The brush of our pool cleaner takes its drive from the right track wheel and has to turn the same way as the wheel. That calls for one gear in between, 20,000 a year.

Its axis lies 29.25 mm from the wheel's and 22.5 mm from the brush's. The wheel carries 24 acetal teeth and the brush 15, all module 1.5, 20°, 0.3 mm backlash. The two mates lie in different planes. From the inner end of the fixed sleeve, where a boss stops the gear, the brush's teeth span 0.2 to 8.2 mm, and the wheel's start at 10.2 mm and run on past the end. The sleeve is ground stainless, 12 mm across and 18 mm long, and a washer stands at 18.5 mm.

It turns at 67 rpm in sandy pool water. If the brush jams, the wheel pushes with 2.9 N m before the motor cuts out.

Both distances give 15 teeth, so one toothed length of 18 mm can serve both planes. Two stepped rings would add a shoulder in the mould and gain nothing.

A jam puts 2.9 N m / 18 mm = 161 N on each mesh. The wheel's mesh is the harder one, as the taper thins the teeth there: in the middle of its 8 mm of face they are 1.93 mm thick at the foot, and the tip stands 2.9 mm further out. A push on the tip of a single tooth makes 6 × 161 × 2.9 / (8 × 1.93²) = 94 MPa at the root. Glass-filled PBT breaks at about 130 MPa, so it carries a jam with a margin of about 1.4. It also hardly swells in water, and is a different plastic from its acetal mates, which helps teeth that run without grease.

The bore is 12.2 mm at mid-length and opens slightly toward both ends, with a small lead-in for the sleeve. About 3 mm of wall remains under the tooth roots. The gear has 0.5 mm of end play. All teeth stand in one half of the mould and taper by 0.6° toward the outer end, so the gear needs no slide. The roots are rounded.

CAD program (build123d, mm):

```python
"""Intermediate gear. z = 0 is its inner end, 0.2 mm outward of the sleeve's inner end; z points outward."""

import math
from build123d import *

DRAFT = math.tan(math.radians(0.6))
SIDES = (-1, 1)
ON_BASE = (Align.CENTER, Align.CENTER, Align.MIN)
MODULE, PRESSURE_ANGLE, BACKLASH, GEAR_W, ROOT_FILLET = 1.5, 20, 0.3, 8, 0.45
PINION_TEETH = 15
INNER_GEARS_X, OUTER_GEARS_X = 130.5, 140.5  # brush gear and wheel pass 1 mm apart when both float toward each other
SLEEVE_D = 12
SLEEVE_PLAY = 0.2


def post(d, root, tip, mode=Mode.ADD):
    """A boss or cored hole, d across at the height tip, that widens toward the height root."""
    wide = d / 2 + DRAFT * abs(tip - root)
    with Locations((0, 0, min(root, tip))):
        Cone(*((wide, d / 2) if root < tip else (d / 2, wide)), abs(tip - root), align=ON_BASE, mode=mode)


def lead_in(d, mouth, way, size=0.5):
    """A chamfer at the mouth of a bore that runs from there along way (1 or -1)."""
    with Locations((0, 0, mouth + way * size / 2)):
        Cone(*(d / 2 + size, d / 2)[::way], size, mode=Mode.SUBTRACT)


def running_bore(d, start, end):
    """A bore that two pins form, d across where they meet."""
    for mouth in (start, end):
        post(d, mouth, (start + end) / 2, Mode.SUBTRACT)


def polar(radius, degrees):
    return radius * math.cos(math.radians(degrees)), radius * math.sin(math.radians(degrees))


def involute(teeth, z, less=0.0):
    """The face of a spur gear at the height z, with a tooth on +x, rounded roots and less taken off all round."""
    pitch_r = MODULE * teeth / 2
    base_r, tip_r, root_r = pitch_r * math.cos(math.radians(PRESSURE_ANGLE)), pitch_r + MODULE - less, pitch_r - 1.25 * MODULE - less
    unwound = lambda r: math.tan(a := math.acos(min(base_r / r, 1))) - a
    half = lambda r: math.degrees((math.pi * MODULE / 2 - BACKLASH / 2 - 2 * less) / (2 * pitch_r) + unwound(pitch_r) - unwound(r))
    foot_r, fillet_turn = root_r + ROOT_FILLET, math.degrees(ROOT_FILLET / root_r)
    flank = (max(base_r, foot_r), pitch_r + 0.1 * MODULE, tip_r)
    edges = []
    for k in range(teeth):
        at = lambda r, side, k=k, past=0: (*polar(r, k * 360 / teeth + side * (half(r) + past * fillet_turn)), z)
        edges += [Edge.make_three_point_arc(*(at(r, side) for r in flank)) for side in SIDES]
        edges += [Edge.make_line(at(foot_r, side), at(base_r, side)) for side in SIDES if foot_r < base_r]
        edges += [Edge.make_three_point_arc(at(foot_r, side), at(root_r + 0.3 * ROOT_FILLET, side, past=0.3), at(root_r, side, past=1)) for side in SIDES]
        edges += [Edge.make_line(at(tip_r, -1), at(tip_r, 1)), Edge.make_line(at(root_r, 1, past=1), at(root_r, -1, k + 1, 1))]
    return Face(Wire(edges))


tall = OUTER_GEARS_X + GEAR_W - INNER_GEARS_X
with BuildPart() as gear:
    loft([involute(PINION_TEETH, 0), involute(PINION_TEETH, tall, DRAFT * tall)], ruled=True)
    running_bore(SLEEVE_D + SLEEVE_PLAY, 0, tall)
    lead_in(SLEEVE_D + SLEEVE_PLAY, 0, 1)

result = gear.part
```
